What turns the horn of a model-aircraft servo is this gear and shaft, with 0.41 N m at stall and 55 N sideways at z 14, measured from the underside of its teeth. A ten-tooth pinion (module 0.4, 20°, shift +0.4) drives it 3.2:1 at 8.4 mm centres, over z −0.4 to 3.4; above that a 10 mm wheel turns on the same axis up to z 5.2. It runs in a 9 mm bearing at z −0.8 to 1.7, whose inner ring stands still, and a 6 mm bore bearing at z 6.1 to 9.1. A 4.4 mm sensor coupling enters from below to z 5.2, with a tongue 1.48 mm wide above z 3.7; fixed stops begin at radius 5.25 and z 3.4, and must halt the gear 95° either side of mid-travel, where its stop lug points straight away from the pinion, 5° past the driven travel; and horns need a 25-tooth spline, 5.9 mm across, from z 9.4 to 12.9, with an M2.5×5 screw. Yearly need: 30,000.

Teeth, spline, stop lug and a blind slot for the sensor all belong on one axis. The lug stands over the teeth, where a hob would cut it off, so I mould the piece in 42CrMo4 powder and sinter it. The thread is tapped afterwards, the part hardened, and the two bearing seats ground.

There are 32 teeth with a 3 mm face. 64 N / (3 × 0.4) is a unit load of 53 MPa; at the root I estimate about 270 MPa, which the hardened steel takes.

The lower bearing sits inside the gear, in an 8.99 mm seat partly within a short skirt, which saves height. Above the teeth a 6.5 mm collar clears the neighbouring wheel by 0.17 mm.

The coupling has a 4.9 mm pocket, so it can float 0.25 mm sideways, and a slot of 1.42 mm that its tongue grips. The lug is 2.4 mm wide and reaches 6.64 mm radius, overlapping the stops by 1.3 mm at its flanks, where it meets them.

CAD program (build123d, mm):

```python
"""Output gear. The origin is on the underside of the teeth."""

import math
from collections import namedtuple
from build123d import *

WIDTH = 16
LEAD_IN = 0.3
Gear = namedtuple("Gear", "module teeth shift backlash trim", defaults=(0, 0))
OUTPUT_MODULE = 0.4
SHIFT = 0.4  # the pinion has it as plus, this wheel as minus; their contact ratio is 1.39
OUTPUT_WHEEL = Gear(OUTPUT_MODULE, 32, -SHIFT, 0.03)


def tip_d(gear):
    return gear.module * (gear.teeth + 2 + 2 * gear.shift) - gear.trim


def root_d(gear):
    return gear.module * (gear.teeth - 2.5 + 2 * gear.shift)


GEAR_GAP = 0.4
FIRST_FACE, SECOND_FACE, THIRD_FACE, OUTPUT_FACE = 1.2, 1.2, 1.8, 3
FIRST_Z = 17.1
SECOND_Z = FIRST_Z + FIRST_FACE + GEAR_GAP
THIRD_Z = SECOND_Z + SECOND_FACE + GEAR_GAP
OUTPUT_Z = THIRD_Z + GEAR_GAP
TRAIN_TOP = OUTPUT_Z + OUTPUT_FACE + GEAR_GAP + THIRD_FACE
UPPER_BEARING, LOWER_BEARING = (6, 10, 3), (4, 9, 2.5)  # MR106ZZ, shielded, and 618/4: bore, outside, width; they bear 220 N each, and carry 115 N at stall
COLLAR_D, UPPER_BEARING_Z, BEARING_END_PLAY = 6.5, 26.8, 0.2
SKIRT_D, SKIRT_H = 11.2, 0.8
JOURNAL_D, LOWER_SEAT_D = UPPER_BEARING[0] - 0.007, LOWER_BEARING[1] - 0.01  # g5, pushed on by hand, and N7
SPLINE_TEETH, SPLINE_D, SPLINE_ROOT_D, SPLINE_L = 25, 5.9, 5.4, 3.5  # Futaba 25T spline
SHAFT_TOP = 33.6
RELIEF_D, RELIEF_H = 7.6, 0.3
COUPLING_D = 4.4
COUPLING_Z = 22.8
COUPLING_FLOAT = 0.25
COUPLING_END_PLAY = 0.3
FORK_H = 1.6
TONGUE_W = 1.3
TONGUE_H = 1.5
TONGUE_PLAY = 0.12
LUG_W = 2.4
HORN_SCREW_D = 2.5
HORN_SCREW_PITCH = 0.45
THREAD_DEPTH, TAP_DRILL_DEPTH = 5, 6.2
UP = (Align.CENTER, Align.CENTER, Align.MIN)
DOWN = (Align.CENTER, Align.CENTER, Align.MAX)


def polar(radius, angle):
    return Vector(radius * math.cos(angle), radius * math.sin(angle))


def gear_outline(gear, outside_d=None, tight=0.0):
    """Involute teeth, the first on +x; outside_d shortens them, and tight takes so much off every width, for a hole that grips."""
    pressure = math.radians(20)
    pitch_r = gear.module * gear.teeth / 2
    base_r, tip_r = pitch_r * math.cos(pressure), ((outside_d or tip_d(gear)) - tight) / 2
    root_r = (root_d(gear) - tight) / 2
    thickness = gear.module * (math.pi / 2 + 2 * gear.shift * math.tan(pressure)) - gear.backlash - tight

    def half(r):
        roll = math.acos(min(base_r / r, 1))
        return thickness / (2 * pitch_r) + math.tan(pressure) - pressure - math.tan(roll) + roll

    start_r, step, edges = max(base_r, root_r), 2 * math.pi / gear.teeth, []
    for k in range(gear.teeth):
        for side in (-1, 1):
            edges.append(Edge.make_three_point_arc(*(polar(r, k * step + side * half(r)) for r in (start_r, (start_r + tip_r) / 2, tip_r))))
            if start_r > root_r:
                edges.append(Edge.make_line(*(polar(r, k * step + side * half(r)) for r in (root_r, start_r))))
        edges.append(Edge.make_three_point_arc(*(polar(tip_r, k * step + side * half(tip_r)) for side in (-1, 0, 1))))
        edges.append(Edge.make_three_point_arc(*(polar(root_r, k * step + a) for a in (half(root_r), step / 2, step - half(root_r)))))
    return Face(Wire(edges))


def spline_outline(play=0.0, turn=0.0):
    """The 25 serrations of the output shaft, the first at the angle turn."""
    step = 2 * math.pi / SPLINE_TEETH
    corners = ((SPLINE_ROOT_D, -0.4), (SPLINE_D, -0.12), (SPLINE_D, 0.12), (SPLINE_ROOT_D, 0.4))
    return Face(Wire.make_polygon([polar((d + play) / 2, math.radians(turn) + (k + share) * step) for k in range(SPLINE_TEETH) for d, share in corners]))


def rim_chamfer(d, z, facing):
    """What a lead-in takes off the rim of diameter d at height z; the end faces up (1) or down (-1)."""
    with BuildPart() as ring:
        with BuildSketch(Plane.XZ):
            Polygon((d / 2 - LEAD_IN, z), (d / 2 + 0.1, z), (d / 2 + 0.1, z - facing * (LEAD_IN + 0.1)), align=None)
        revolve(axis=Axis.Z)
    return ring.part


top, pocket_r = SHAFT_TOP - OUTPUT_Z, COUPLING_D / 2 + COUPLING_FLOAT
floor = COUPLING_Z + FORK_H + COUPLING_END_PLAY - OUTPUT_Z
with BuildPart() as gear:
    extrude(gear_outline(OUTPUT_WHEEL), amount=OUTPUT_FACE, dir=(0, 0, 1))
    Cylinder(SKIRT_D / 2, SKIRT_H, align=DOWN)
    Cylinder(COLLAR_D / 2, UPPER_BEARING_Z - BEARING_END_PLAY - OUTPUT_Z, align=UP)
    Cylinder(JOURNAL_D / 2, top - SPLINE_L, align=UP)
    extrude(spline_outline().moved(Pos(0, 0, top)), amount=SPLINE_L, dir=(0, 0, -1))
    add(rim_chamfer(SPLINE_D, top, 1), mode=Mode.SUBTRACT)
    # Stop lug, over teeth that never come into mesh
    with BuildSketch():
        Circle(tip_d(OUTPUT_WHEEL) / 2)
        Rectangle(WIDTH, LUG_W, align=(Align.MIN, Align.CENTER), mode=Mode.INTERSECT)
    extrude(amount=TRAIN_TOP - OUTPUT_Z)
    # From below: seat of the lower bearing, relief for its inner ring, pocket and slot of the coupling
    with Locations((0, 0, -SKIRT_H)):
        Cylinder(LOWER_SEAT_D / 2, LOWER_BEARING[2], align=UP, mode=Mode.SUBTRACT)
        Cone(LOWER_SEAT_D / 2 + LEAD_IN, LOWER_SEAT_D / 2, LEAD_IN, align=UP, mode=Mode.SUBTRACT)
        Cylinder(RELIEF_D / 2, LOWER_BEARING[2] + RELIEF_H, align=UP, mode=Mode.SUBTRACT)
    Cylinder(pocket_r, floor, align=UP, mode=Mode.SUBTRACT)
    with BuildSketch(Plane.XY.offset(floor)):
        Circle(pocket_r)
        Rectangle(TONGUE_W + TONGUE_PLAY, WIDTH, mode=Mode.INTERSECT)
    extrude(amount=TONGUE_H, mode=Mode.SUBTRACT)
    with Locations((0, 0, top)):
        Cylinder(HORN_SCREW_D / 2, THREAD_DEPTH, align=DOWN, mode=Mode.SUBTRACT)
        Cylinder((HORN_SCREW_D - HORN_SCREW_PITCH) / 2, TAP_DRILL_DEPTH, align=DOWN, mode=Mode.SUBTRACT)

result = gear.part
```
